Stations run rearward from the motor's mounting face. The driven pulley or coupling needs a 22.212 to 22.225 mm end with a 3/16 in keyway and its tip at −47.6 mm. A lip seal for a 25 mm shaft runs near the face, in wash water. Ball bearings sit from 9 to 24 mm (25 mm bore) and from 237 to 251 mm (20 mm bore).

Between them a steel magnet core, 30 mm bore and 42 mm outside, covers 57 to 184 mm, with a 6 mm balance ring, 29.96 mm bore, at each end. Behind the rear bearing come a spacer and a resolver rotor with 17 mm bores; the rotor has a 3 mm key, in line with the output keyway, and an M15 × 1 nut clamps it from 281 mm. The shaft carries 450 N across the middle of its end, 150 N axially and 20 N m, at 3,000 rpm. The maker builds 1,000 a year.

The wet end calls for stainless steel, and the seal needs a hard track, so I turn it from 420, harden the track and grind the seats between centres.

The load bends it most at the front bearing: 450 N × 40.3 mm = 18 N m, about 12 MPa. Strength decides nothing; the mating bores do.

Steps fall away from a 35 mm collar. The core and rings slide on from the rear to that collar, and the front bearing comes from the front to a 32 mm shoulder. The track is 24.95 mm, so the bearing passes it without scraping. A circlip groove guards the bearing's press fit.

The core's seat is 30.04 mm. Its shrink fit holds over 1,000 N m at nominal sizes, so no key is needed there.

The resolver's keyway has its floor 7.6 mm from the axis, just above the 7.5 mm radius of the thread, which therefore stays whole.

CAD program (CadQuery, mm):

```python
"""Shaft."""

import math
import cadquery as cq

LEAD = 0.5  # lead-in chamfer of seats
EDGE = 0.3  # broken edge
PILOT_H = 3
UNDERCUT_W, UNDERCUT = 2, 0.3  # relief at shoulders
STACK_Z, SHEET, SHEETS = 57, 0.5, 254
STACK_L = SHEET * SHEETS
CORE_BORE = 30
RING_L = 6
FRONT_BEARING, FRONT_BEARING_Z = (25, 52, 15), 9  # 6205, the fixed bearing
REAR_BEARING, REAR_BEARING_Z = (20, 47, 14), 237  # 6204, floating
SEAT_GRIP = 0.01
SHAFT_GROOVE_D = 23.9
SHAFT_GROOVE_W = 1.3
FRONT_SHOULDER_Z = FRONT_BEARING_Z + FRONT_BEARING[2]
WAVE_Z = REAR_BEARING_Z + REAR_BEARING[2]
RESOLVER_BORE = 17
RESOLVER_ROTOR_L = 24
NOSE_W, NOSE_FLOOR, NOSE_L, NOSE_PLAY = 3, 7.6, 8, 0.05  # the resolver rotor's key, in line with the output keyway
SHAFT_D, TIP_Z, ROOT_R = 22.215, -47.6, 0.8
KEY_W = 4.78
KEY_DEPTH = 2.7
KEY_END_Z = -6
CENTRE_D, CENTRE_MOUTH, CENTRE_DEPTH = 2.5, 4.2, 5
TRACK_D = 24.95  # under the seal's lip
FRONT_NECK_D, COLLAR_D, COLLAR_L, REAR_NECK_D = 32, 35, 8, 26
CORE_SEAT_D = CORE_BORE + 0.04  # shrink fit
SPACER_L = 6
TAIL_D = 16.99
NUT_THREAD = 15
NUT_LEAD = 0.8
NUT_RELIEF_D = 13.4
END_Z = 292
RING_Z = STACK_Z - RING_L
CORE_SEAT_END_Z = STACK_Z + STACK_L + RING_L + 1
TAIL_Z = WAVE_Z - 0.5
NUT_Z = WAVE_Z + SPACER_L + RESOLVER_ROTOR_L
THREAD_Z = NUT_Z - 0.5
NOSE_Z = THREAD_Z - UNDERCUT_W - NOSE_L


def rims(body, *circles):
    """The round edges about Z that have these diameters and heights."""
    return body.edges("%CIRCLE").filter(
        lambda e: any(abs(e.radius() - d / 2) < 1e-4 and (e.Center() - cq.Vector(0, 0, z)).Length < 1e-4 for d, z in circles)
    )


SHAFT_STEPS = [
    (SHAFT_D, TIP_Z, -PILOT_H),
    (TRACK_D, -PILOT_H, FRONT_BEARING_Z),
    (FRONT_BEARING[0] + SEAT_GRIP, FRONT_BEARING_Z, FRONT_SHOULDER_Z),
    (FRONT_NECK_D, FRONT_SHOULDER_Z, RING_Z - COLLAR_L),
    (COLLAR_D, RING_Z - COLLAR_L, RING_Z),
    (CORE_SEAT_D, RING_Z, CORE_SEAT_END_Z),
    (REAR_NECK_D, CORE_SEAT_END_Z, REAR_BEARING_Z),
    (REAR_BEARING[0] + SEAT_GRIP, REAR_BEARING_Z, TAIL_Z),
    (TAIL_D, TAIL_Z, THREAD_Z - UNDERCUT_W),
    (NUT_THREAD, THREAD_Z - UNDERCUT_W, END_Z),
]
SHAFT_GROOVES = [
    (SHAFT_GROOVE_D, FRONT_BEARING_Z - SHAFT_GROOVE_W, FRONT_BEARING_Z),
    (FRONT_BEARING[0] - 2 * UNDERCUT, FRONT_SHOULDER_Z - UNDERCUT_W, FRONT_SHOULDER_Z),
    (CORE_BORE - 2 * UNDERCUT, RING_Z, RING_Z + UNDERCUT_W),
    (REAR_BEARING[0] - 2 * UNDERCUT, REAR_BEARING_Z, REAR_BEARING_Z + UNDERCUT_W),
    (RESOLVER_BORE - 2 * UNDERCUT, TAIL_Z, TAIL_Z + UNDERCUT_W),
    (NUT_RELIEF_D, THREAD_Z - UNDERCUT_W, THREAD_Z),
]

shaft = cq.Workplane("XY")
for d, start, end in SHAFT_STEPS:
    shaft = shaft.union(cq.Workplane("XY", origin=(0, 0, start)).circle(d / 2).extrude(end - start))

shaft = rims(shaft, (SHAFT_D, TIP_Z), (CORE_SEAT_D, CORE_SEAT_END_Z), (REAR_BEARING[0] + SEAT_GRIP, TAIL_Z)).chamfer(LEAD)
shaft = rims(shaft, (TRACK_D, -PILOT_H), (FRONT_NECK_D, FRONT_SHOULDER_Z), (COLLAR_D, RING_Z - COLLAR_L), (COLLAR_D, RING_Z), (REAR_NECK_D, REAR_BEARING_Z),
             (TAIL_D, THREAD_Z - UNDERCUT_W)).chamfer(EDGE)
shaft = rims(shaft, (NUT_THREAD, END_Z)).chamfer(NUT_LEAD)
shaft = rims(shaft, (SHAFT_D, -PILOT_H), (FRONT_NECK_D, RING_Z - COLLAR_L), (REAR_NECK_D, CORE_SEAT_END_Z)).fillet(ROOT_R)

for d, start, end in SHAFT_GROOVES:
    shaft = shaft.cut(cq.Workplane("XY", origin=(0, 0, start)).circle(COLLAR_D / 2).circle(d / 2).extrude(end - start))

# 60 degree centre holes
centre = (
    cq.Workplane("XZ")
    .polyline([
        (0, 0),
        (CENTRE_MOUTH / 2, 0),
        (CENTRE_D / 2, (CENTRE_MOUTH - CENTRE_D) / 2 / math.tan(math.radians(30))),
        (CENTRE_D / 2, CENTRE_DEPTH),
        (0, CENTRE_DEPTH + 0.3 * CENTRE_D),
    ])
    .close()
    .revolve(360, (0, 0), (0, 1))
)
for face, tilt in ((TIP_Z, 0), (END_Z, 180)):
    shaft = shaft.cut(centre.rotate((0, 0, 0), (1, 0, 0), tilt).translate((0, 0, face)))

keyway = (
    cq.Workplane("YZ", origin=(SHAFT_D / 2 - KEY_DEPTH, 0, TIP_Z))
    .slot2D(2 * (KEY_END_Z - TIP_Z), KEY_W, 90)
    .extrude(2 * KEY_DEPTH)
)
nose_slot = (
    cq.Workplane("YZ", origin=(NOSE_FLOOR, 0, END_Z))
    .slot2D(2 * (END_Z - NOSE_Z + 1) + NOSE_W + NOSE_PLAY, NOSE_W + NOSE_PLAY, 90)
    .extrude(KEY_DEPTH)
)

result = shaft.cut(keyway).cut(nose_slot)
```
